One pull on a lever opens an airlock door, and one push draws it onto its seal. We need that lever, 200 a year for two doors per chamber.

Datum is the pivot, a fixed 5 mm pin, with the lever shut; x points to the keeper on the wall, y away from the door. The door's face is at y = -12.5. The lever works in a slot 16.3 mm wide, whose floor at y = -6 stops it when shut. Toward the keeper the floor ends at x = -2.4, where its edge stops the open lever, and the door ends at x = -2, so the nose can swing down past both. The latch body reaches back to x = -51.

A bronze roller, 14 mm in diameter and 8 mm wide, turns on a 5 x 16 mm pin, 22 mm from the pivot and 42° up from x. The keeper presses on it with up to 520 N, nearly toward the pivot. From one side, a sprung 3.5 mm ball at x = -44 must hold the lever shut when vacuum takes this load away.

The lever swings 85°. A hand pulls about 112 mm from the pivot, normally below 40 N; allow for 60 N. It is wiped with disinfectant.

The short nose carries 520 N and the long arm keeps the hand force low: 112 mm against 22 mm.

The lever is 16 mm thick, 0.15 mm clear of the slot on each side, so it hardly tilts. Its profile is 12 mm wide with round ends. The arm's flat underside lands on the slot's floor. A full 6 mm radius round the pivot leaves 3.4 mm of metal about the 5.1 mm hole. A 60 N pull gives 60 x 112/354 mm³ = 19 MPa there.

The nose is a fork with an 8.3 mm gap, so the roller is held on both sides. The two cheeks, 3.85 mm each, see 520/(7.7 x 5) = 14 MPa under the pin, which is pressed in.

Behind the latch body the arm rises by 14 mm. That leaves 20 mm under the grip for fingers. The ball drops into a 3.2 mm hole.

Aluminium 6061-T6 mills quickly from bar, and the profile and holes share one direction. Tumbling softens the edges for the hand, and hard anodising resists wear at pivot and slot.

The part in FreeCAD (millimetres):

```python
"""Latch lever."""

from math import copysign, cos, radians, sin, tan

import FreeCAD as App
import Part
from FreeCAD import Vector

LEVER_R = 6
LEVER_T = 16
NOSE_L = 22
NOSE_ANGLE = 42
PIN_D = 5
ROLLER_D = 14
FORK_W = 8.3
FORK_FROM = 14
DETENT_X = -44
DETENT_HOLE = 3.2


def polar(r, angle):
    return Vector(r * cos(radians(angle)), r * sin(radians(angle)), 0)


def pierce(shape, where, d, reach=7):
    return shape.cut(Part.makeCylinder(d / 2, 2 * reach, where - Vector(0, 0, reach)))


def left(u):
    return Vector(-u.y, u.x, 0)


def side(points, radius, d):
    """Left side of a filleted polyline at distance d, with the round cap at its end."""
    edges = []
    u = (points[1] - points[0]).normalize()
    start = points[0] + left(u) * d
    for corner, following in zip(points[1:-1], points[2:]):
        v = (following - corner).normalize()
        bend = copysign(radius, u.x * v.y - u.y * v.x)  # positive for a left turn
        centre = corner - u * (radius * tan(u.getAngle(v) / 2)) + left(u) * bend
        middle = (left(u) + left(v)).normalize()
        a = centre + left(u) * (d - bend)
        b = centre + left(v) * (d - bend)
        edges.append(Part.LineSegment(start, a).toShape())
        edges.append(Part.Arc(a, centre + middle * (d - bend), b).toShape())
        start, u = b, v
    end = points[-1]
    a = end + left(u) * d
    edges.append(Part.LineSegment(start, a).toShape())
    edges.append(Part.Arc(a, end + u * d, end - left(u) * d).toShape())
    return edges


nose = polar(NOSE_L, NOSE_ANGLE)
path = [nose, Vector(0, 0, 0), Vector(-54, 0, 0), Vector(-104, 14, 0), Vector(-120, 14, 0)]
outline = Part.Wire(side(path, 11, LEVER_R) + side(path[::-1], 11, LEVER_R))
outline.translate(Vector(0, 0, -LEVER_T / 2))

lever = Part.Face(outline).extrude(Vector(0, 0, LEVER_T))
lever = lever.fuse(Part.makeCylinder(LEVER_R, LEVER_T, Vector(0, 0, -LEVER_T / 2))).removeSplitter()
lever = pierce(lever, Vector(0, 0, 0), PIN_D + 0.1, LEVER_T)
lever = pierce(lever, nose, PIN_D - 0.02, LEVER_T)
lever = pierce(lever, Vector(DETENT_X, 0, 0), DETENT_HOLE, LEVER_T)  # the ball holds the lever shut while vacuum unloads it

fork = Part.makeBox(2 * ROLLER_D, ROLLER_D, FORK_W, Vector(FORK_FROM, -ROLLER_D / 2, -FORK_W / 2))
fork.rotate(Vector(0, 0, 0), Vector(0, 0, 1), NOSE_ANGLE)
lever = lever.cut(fork)

result = lever
Part.show(result)
```
